Thirty 20 mm steel balls run on a 222 mm circle, 12° apart, in a greased turntable that turns at 1 rpm or less. Something must sit between each pair to keep them from rubbing; at their nearest points the balls are 3.2 mm apart. The grooves round the balls have a radius of 10.4 mm, with a grease channel 3 mm wide along the bottom of each, and everything enters through a 22 mm hole. The piece carries only the push of one ball on the next, and grease has to pass along the row. It works at −20 to +80 °C, and 45,000 are needed a year.

Acetal slides well on steel, stands grease and moulds quickly, which settles the process at 45,000 a year.

The spacer is a short ring, 17 mm across and 8 mm long. That diameter passes the filling hole and, while the spacer is central, stays clear of the grooves. Each end has a cup of 10.15 mm radius, centred on its ball, so there is 0.15 mm of play and the ball turns freely. The cups keep the spacer central while the balls stand close to it. Along the row the play is 0.17 mm a cup, and sixty cups add up to about 10 mm, which makes room for the last ball. Where all of it gathers in one gap, the spacer leaves its cups and rests on the groove until the balls close on it again. That gap is then about 13 mm, too short for a 17 mm ring to turn over.

A 10 mm bore holds grease against both balls and removes the thin middle where the balls come closest. A ball that pushes on the spacer shuts the bore, so grease passes along the row outside it: the grooves leave about 1 mm or more round the spacer, and their channels lead past the balls. The material left at the bore is about 5.6 mm long.

The mould parts at mid-length, and both the outside and the bore have 1.5° of draft from there. The gate sits on the rim, away from the cups.

The part in build123d (millimetres):

```python
"""Spacer."""

import math
from build123d import *

RACE_R = 111
BALLS = 30
BALL_STEP = 360 / BALLS
SPACER_D, SPACER_BORE, SPACER_L, CUP_R = 17, 10, 8, 10.15
DRAFT = 1.5


def tan(angle):
    return math.tan(math.radians(angle))


def polar(r, angle):
    return r * math.cos(math.radians(angle)), r * math.sin(math.radians(angle))


taper = SPACER_L / 2 * tan(DRAFT)
ball = RACE_R * polar(1, BALL_STEP / 2)[1]
with BuildPart() as spacer:
    with BuildSketch(Plane.XZ):
        Polygon((SPACER_BORE / 2, 0), (SPACER_D / 2, 0), (SPACER_D / 2 - taper, SPACER_L / 2), (SPACER_BORE / 2 + taper, SPACER_L / 2), align=None)
        with Locations((0, ball)):
            Circle(CUP_R, mode=Mode.SUBTRACT)
        mirror(about=Plane.XZ)
    revolve(axis=Axis.Z)

result = spacer.part
```
